- Short pipe that links a gate's body to the tube above it. Carriers pass through.
- Datum: the gate's top face, with 0° pointing outward.
- Below: a socket 160.5 across and 7 deep, with a lip of 153.6 bore, for cementing.
- Above: a tube of 160 × 3.2 butts on at 135 up. A clamp band 70 long is centred on that joint.
- An optical sensor, 22 wide and 18 high, sits on the outside at 55 up and -30°. It must see a carrier inside.
- 0.3 bar tries to pull it out with 600 N.
- 252 a year.

It continues a 160 × 3.2 line, so it is cut from the same size of grey PVC conveying tube, which cements well into a plastic socket.

The length is 142: 7 in the socket and 135 above it. The glued ring is π × 160 × 7 = 3,500 mm², so 600 N shears it with only 0.17 N/mm², and a deeper socket would gain nothing.

Grey tube blocks the sensor's light, so one 8 mm hole is drilled through the wall at -30°, 62 from the lower end. The sensor's body covers the hole completely. Its upper edge is 36 mm below the clamp band, so either can be fitted without moving the other. The hole is too small for a carrier to catch on.

CAD program (CadQuery, mm):

```python
"""Upper spigot. z = 0 is its lower end, 7 below the gate's top face; +x points outward."""

import cadquery as cq

TUBE_D = 160  # line port: 160 mm pneumatic conveying tube
TUBE_WALL = 3.2
GATE_SOCKET = 7
JOINT_UP = 135
EYE_WINDOW = 8
GATE_EYE_Z = 55
GATE_EYE_TURN = -30


def tube(d, wall, length):
    return cq.Workplane("XY").circle(d / 2).circle(d / 2 - wall).extrude(length)


def eye_window(angle, z):
    return (
        cq.Workplane("YZ", origin=(TUBE_D / 2, 0, z))
        .circle(EYE_WINDOW / 2)
        .extrude(-2 * TUBE_WALL)
        .rotate((0, 0, 0), (0, 0, 1), angle)
    )


spigot = tube(TUBE_D, TUBE_WALL, JOINT_UP + GATE_SOCKET).cut(
    eye_window(GATE_EYE_TURN, GATE_SOCKET + GATE_EYE_Z)
)

result = spigot
```
